If a robot's waist drive runs past its range, something must stop it against a fixed pin. That something may be spoiled; the cast turret and base may not. Design the part on the turret that meets the pin. Heights are above the base's underside.

- Mounting: a vertical milled pad, 255 mm from the turning axis, from 284 to 352 mm high and 328 mm wide. M20 threads at height 318, at 70 and 130 mm either side of the middle.
- Pin: 272 mm from the axis, with a polyurethane sleeve 80 mm across from height 140 to 170. The base reaches up to 144 along the part's path and must not be touched.
- The drive's peak torque of 7,840 N m, pushed against the pin, must leave no mark.
- An overrun brings 4.6 kJ. The force should stay under about 100 kN.
- Replaceable with a spanner. 200 a year, plus spares.

Peak torque puts 7,840 / 0.272 = 29 kN on the tip, and that must stay elastic. The 4.6 kJ must then go into bending, so I want a ductile tongue and not a hard block. S355 plate, 25 mm thick, cut by laser and drilled, does both.

The tongue hangs 138 mm below its head and ends 4 mm above the highest part of the base. It meets the sleeve about 127 mm below the root. At the root it is 56 mm wide: 29,000 × 127 / (25 × 56² / 6) = 280 MPa, under yield. It tapers to 24 mm at the tip, which keeps the stress near that value over the upper half of the tongue, so a long stretch bends and not one line. Full yielding starts at about 55 kN. Absorbing 4.6 kJ over some 60 mm means a mean force of 77 kN, to be tested.

Radii of 16 mm ease the root. The 328 mm head takes four M20 bolts.

CAD program (CadQuery, mm):

```python
"""Stop dog, drawn lying flat: y is the height above the base's underside, and z runs outward from the pad's face."""

import cadquery as cq

CLEAR = {3: 3.4, 4: 4.5, 5: 5.5, 6: 6.6, 8: 9, 10: 11, 12: 13.5, 14: 15.5, 16: 17.5, 20: 22}

DOG_T = 25
DOG_UNDER = 148
DOG_NECK = 286
DOG_TOP = 350
DOG_HALF = 164
DOG_ROOT = 56
DOG_TIP = 24
DOG_SCREWS = [(x, (DOG_NECK + DOG_TOP) / 2) for x in (-130, -70, 70, 130)]

side = [(DOG_TIP / 2, DOG_UNDER), (DOG_ROOT / 2, DOG_NECK), (DOG_HALF, DOG_NECK), (DOG_HALF, DOG_TOP)]
neck = cq.selectors.BoxSelector(
    (-DOG_ROOT / 2 - 1, DOG_NECK - 1, 0), (DOG_ROOT / 2 + 1, DOG_NECK + 1, DOG_T)
)

piece = (
    cq.Workplane("XY")
    .polyline(side + [(-x, y) for x, y in side[::-1]])
    .close()
    .extrude(DOG_T)
    .edges("|Z")
    .edges(neck)
    .fillet(16)
    .edges("|Z and (<X or >X)")
    .fillet(8)
    .edges("|Z and <Y")
    .fillet(4)
    .faces(">Z")
    .workplane(origin=(0, 0, DOG_T))
    .pushPoints(DOG_SCREWS)
    .hole(CLEAR[20])
)

result = piece
```
